- Holds two flat plates 25 mm apart in a small aircraft. Four stand upright under the battery plate; a fifth lies across the nose between two side plates, also 25 mm apart.
- Screws, all M3: in the upright ones, one enters 9 mm from below and one 5 mm from above. In the nose, 5 mm from each side.
- Plate holes are 3.2 mm.
- The battery weighs 28 N and is shared with four other posts.
- Outdoors, -10 to +40 °C, with vibration from the rotors.
- 2,500 a year. Assemblers should not have to look which end is which.

Both ends are the same, so the post fits either way up and also serves across the nose. Each end is tapped M3 to 11 mm, which takes the 9 mm screw with 2 mm to spare and leaves 3 mm of plain bore between the threads. The 2.5 mm tapping hole goes right through.

It is turned from aluminium 6061-T6, 6 mm in diameter. That leaves 1.5 mm of wall round the thread and a seat 1.4 mm wide outside the plate's 3.2 mm hole, less the chamfer. The load is small: even the whole battery on one post would give 28 / (π/4 × (6² - 3²)) = 1.3 MPa.

The length is 25 mm, set by the plates. A 0.3 mm chamfer takes the sharp edge off each end.

The model, in build123d:

```python
"""Short standoff."""

from build123d import *

POST_D, POST_SHORT = 6, 25
LEAD_IN = 0.3
BOTTOM = (Align.CENTER, Align.CENTER, Align.MIN)
POST_TAP = 11
length = POST_SHORT

with BuildPart() as post:
    Cylinder(POST_D / 2, length, align=BOTTOM)
    chamfer(post.edges().filter_by(GeomType.CIRCLE), LEAD_IN)
    Cylinder(2.5 / 2, length, align=BOTTOM, mode=Mode.SUBTRACT)
    with Locations((0, 0, 0), (0, 0, length - POST_TAP)):
        Cylinder(3 / 2, POST_TAP, align=BOTTOM, mode=Mode.SUBTRACT)

result = post.part
```
